Pilots of a small racing drone set its camera by finger, level or 25° or 45° up, and it must then stay put. Design the piece that holds it. Datum: where the optical axis (X, forward) crosses the tilt axis (Y).

- Walls: inner faces at Y ±10, 1.21 thick, with 1.6 mm holes on the tilt axis and top edges 8.1 to 8.2 mm above it. Further holes of 1.2 mm lie at 6.5 mm radius, straight up and 25° and 45° back. Openings below the axis can stop a 1.2 mm peg at 3.4 mm radius, 4° past either end.
- Camera: a round neck, 8 mm across, X −1.2 to 1.2. Behind it an 8.8 mm round shoulder reaches back to a 9 mm square mount, X −5 to −2.4. The 10 mm lens screws in last, its rim from X 1.4.
- Propeller tips pass at Y ±13.3.

The camera weighs 2 g; a hard landing turns it with 3 N·mm. The picture must not roll. 2,000 a year.

One acetal moulding can be holder, pivot and spring, because acetal bends again and again without cracking.

A closed collar, bored 7.9, presses onto the 8 mm neck, and the lens rim traps it. Two cheeks 8.94 apart grip the square mount, so the picture can't roll.

Stubs of 1.5 mm turn in the walls and end at Y ±11.6, clear of the propellers. From them rise two bows, 0.85 thick, each with a 1.5 mm ball that seats on the rim of a latch hole. The bows are moulded 0.2 too wide on each side and press with about 1.5 N. That holds 2 × 2 N × 6.5 mm = 26 N·mm before friction, far above the landing's 3.

Two horns, 1.6 mm thick, reach 10.2 above the axis. Pinching them bends the bows inward and frees the balls; they meet before the bows are overbent, at an estimated 2 % strain. At 45° the horns' tips lie 0.7 below the wall tops, so fingertips must reach in between the walls, or push the lens down until the balls click over. Pegs below the stubs end the travel.

The mould parts on X = 0, through stubs, balls and horns.

The model, in build123d:

```python
"""Camera holder. Collar with two sprung bows, each with a horn to pinch and a ball-ended latch; parted on X = 0."""

import math
from build123d import *

WALL_GAP = 20
PIVOT_D = 1.5
PIVOT_L = 1.7
DETENT_R, DETENT_HOLE, DETENT_BALL = 6.5, 1.2, 1.5
DETENT_PRELOAD = 0.2  # the bows are moulded so much wider than they sit, and press with 1.5 N each
STOP_R, STOP_D, STOP_L, STOP_LUG = 3.4, 1.2, 0.9, (1.6, 4.1)  # pegs that end the tilt on the edges of the walls' nose windows
HOLDER_T, HOLDER_Y, HOLDER_FILLET = 2.4, 9.9, 0.4  # thick enough for the bows to bear the fingers against the stops
COLLAR_D, COLLAR_TIGHT = 10.2, 0.1  # a closed ring on the camera's neck, trapped there by the lens
CHEEK_T, CHEEK_H, CHEEK_L, CHEEK_TIGHT = 1.2, 3, 3.8, 0.06  # two cheeks on the square lens mount keep the horizon level
BOW_R, BOW_W, BOW_ROOT, BOW_GAP, STUB_H = 7.4, 0.85, 0.5, 2.6, 2.6  # the bows strain 1 % when latched and 2 % when pinched
LATCH_Y, LATCH_H = 9.6, 1.2
HORN_Y, HORN_D, HORN_TOP = 2.15, 1.6, 10.2  # for finger and thumb; the horns stand above the walls when level and at 25°, but not at 45°
NECK_D = 8
MOUNT_W = 9
BASE = (Align.CENTER, Align.CENTER, Align.MIN)
SIDES = (1, -1)

ball, hole, inside = DETENT_BALL / 2, DETENT_HOLE / 2, BOW_R - BOW_W
ball_y = WALL_GAP / 2 - math.sqrt(ball**2 - hole**2) + DETENT_PRELOAD
slot_r = (inside - COLLAR_D / 2) / 2
with BuildPart() as holder:
    with BuildSketch(Plane.YZ) as web:
        Circle(BOW_R)
        split(bisect_by=Plane.XZ, keep=Keep.BOTTOM)
        Rectangle(2 * HOLDER_Y, STUB_H)
        with Locations((0, DETENT_R)):
            Rectangle(2 * LATCH_Y, LATCH_H)
        with Locations(*[(side * (HOLDER_Y - STOP_LUG[0] / 2), 0) for side in SIDES]):
            Rectangle(*STOP_LUG, align=(Align.CENTER, Align.MAX))
        Circle(COLLAR_D / 2)
        fillet([v for v in web.vertices() if BOW_GAP < abs(v.X) < LATCH_Y - 0.1 and v.Y < DETENT_R], HOLDER_FILLET)
        with BuildLine(mode=Mode.PRIVATE) as spine:
            start = math.degrees(math.asin((BOW_ROOT + slot_r) / (inside - slot_r)))
            CenterArc((0, 0), inside - slot_r, start, 180 - 2 * start)
        SlotArc(spine.edge(), 2 * slot_r, mode=Mode.SUBTRACT)
        with Locations((0, inside - slot_r)):
            Rectangle(BOW_GAP, BOW_R, align=(Align.CENTER, Align.MIN), mode=Mode.SUBTRACT)
        Circle((NECK_D - COLLAR_TIGHT) / 2, mode=Mode.SUBTRACT)
    extrude(amount=HOLDER_T / 2, both=True)
    with Locations(Plane.YZ.offset(-HOLDER_T / 2)):
        Cone(NECK_D / 2 + 0.2, NECK_D / 2 - 0.2, 0.4, align=BASE, mode=Mode.SUBTRACT)  # lead-in
    with BuildSketch(Plane.XY.offset(BOW_ROOT - 0.2)):
        grip = (MOUNT_W - CHEEK_TIGHT) / 2
        Polygon((0, grip), (0, grip + CHEEK_T), (-CHEEK_L, grip + CHEEK_T), (-CHEEK_L, grip + 0.3), (0.3 - CHEEK_L, grip), align=None)
        mirror(about=Plane.XZ)
    extrude(amount=-CHEEK_H)
    for side in SIDES:
        with Locations((0, side * HORN_Y, DETENT_R)):
            Cylinder(HORN_D / 2, HORN_TOP - HORN_D / 2 - DETENT_R, align=BASE)
        with Locations((0, side * HORN_Y, HORN_TOP - HORN_D / 2)):
            Sphere(HORN_D / 2)
        face = Plane((0, side * HOLDER_Y, 0), x_dir=(0, 0, 1), z_dir=(0, side, 0))
        with Locations(face):
            Cylinder(PIVOT_D / 2, PIVOT_L, align=BASE)
            with Locations((-STOP_R, 0)):
                Cylinder(STOP_D / 2, STOP_L, align=BASE)
        chamfer(holder.faces().sort_by(Axis.Y)[-1 if side > 0 else 0].edges(), 0.3)
        with Locations((0, side * ball_y, DETENT_R)):
            Sphere(ball)

result = holder.part
```
